Inside the sealed battery pack of a small electric van, neighbouring poles must be joined in series.

- The two poles are 140 mm apart and equally high. Each is a flat pad, 20 mm across, with an M8 thread in its middle.
- Pole positions vary by up to 0.5 mm.
- Current is 95 A steady. The pack's fuse is 200 A, and the joint must stand that for minutes.
- Little air moves in the pack, so it should give off well under 1 W at steady load.
- Damp air may condense inside, and the contact must stay good for years.
- There are four in each pack, 1,200 a year.

Heat sets the section. A copper bar of 24 x 3 mm has 72 mm², so 140 mm of it has about 33 micro-ohm: 0.3 W at 95 A, and 1.3 W at the fuse's 200 A. Beside the screw holes 45 mm² remain, which is 2.1 A/mm² at steady load.

The width of 24 mm covers the whole 20 mm pad, so all of its face conducts. Both ends are rounded about the holes: no sharp corner stands near other live parts, and the bar can turn a little while it is fitted.

The holes are 9 mm for M8 screws, which gives 0.5 mm of play at each end for poles that are off their place.

As the poles are level, the bar stays flat and is simply laser cut. It is left bare, with contact grease under both ends, since copper would otherwise tarnish in damp air and raise the contact's resistance.

The model, in CadQuery:

```python
"""Module link."""

import cadquery as cq

CLEAR = {3: 3.4, 4: 4.5, 5: 5.5, 6: 6.6, 8: 9, 10: 10.2, 12: 13}
MODULE_Y = (-268, -128, 12, 152)
BUSBAR = (24, 3)

length = MODULE_Y[1] - MODULE_Y[0]

result = (
    cq.Workplane("XY")
    .center(length / 2, 0)
    .slot2D(length + BUSBAR[0], BUSBAR[0])
    .extrude(BUSBAR[1])
    .pushPoints([(-length / 2, 0), (length / 2, 0)])
    .circle(CLEAR[8] / 2)
    .cutThruAll()
)
```
